In a power module, disc springs under a steel plate press a semiconductor stack on to a copper base, and four distance pieces per plate, one round each M4 screw, must stop the plate level with its underside 20.85 mm above the base; a height error of 0.07 mm changes the 11.7 kN spring force by about 9%. Measured from the screw's axis and the base's face, each piece stands round a 4 mm threaded hole in the copper, meets a 4.5 mm hole in the plate, and drops by hand into a plastic well that tapers from 6.7 mm diameter at the plate to 6.34 mm at the base. Each screw is tightened to about 4.5 kN, nothing moves afterwards, and the piece heats to 80 °C or more many times a day for years, in silicone gel poured after assembly in ordinary, slightly damp air; we need 160,000 a year.

The height sets the spring force, so length is the size that needs most care. I saw the piece from precision steel tube, which brings its bore with it, and grind the ends to 20.85 mm in batches, so that the four under a plate match and hold it level.

The tube is 6 mm outside with a 0.8 mm wall. That leaves 0.17 mm all round at the narrow foot of the well, and the 4.4 mm bore clears the M4 screw by 0.2 mm.

The springs take 11.7 / 4 = 2.9 kN of each screw's 4.5 kN, so 1.6 kN stays on the spacer. Over its 13 mm² section that is about 120 MPa, half the yield of mild steel, so S235 will do without hardening. A plastic sleeve would creep under it and let the plate sink.

The ends are deburred so that they seat flat, and zinc plating keeps off rust until the gel is in.

The model, in build123d:

```python
"""Spacer. The pressure plate is screwed down on four, which set it level and fix the springs' travel"""

from build123d import *

BASE_T = 9.5
PAD_T = 2.7
CERAMIC_T = 1.5
CHIP_T = 2
CATHODE_T = 1
CARRIER_T = 2.5
THRUST_T = 3.8
DISC_T = 2.25
DISC_CONE = 0.15
SPACER_D, SPACER_WALL = 6, 0.8
LOWER_Z = BASE_T + CERAMIC_T
CHIP_Z = LOWER_Z + PAD_T
CATHODE_Z = CHIP_Z + CHIP_T
UPPER_Z = CATHODE_Z + CATHODE_T
CARRIER_Z = UPPER_Z + PAD_T
THRUST_Z = CARRIER_Z + CARRIER_T
DISCS_Z = THRUST_Z + THRUST_T
PLATE_Z = DISCS_Z + 2 * DISC_T + DISC_CONE
SPACER_L = PLATE_Z - BASE_T
UP = (Align.CENTER, Align.CENTER, Align.MIN)
d = SPACER_D
t = SPACER_L
bore = SPACER_D - 2 * SPACER_WALL

with BuildPart() as part:
    Cylinder(d / 2, t, align=UP)
    if bore:
        Hole(bore / 2)

result = part.part
```
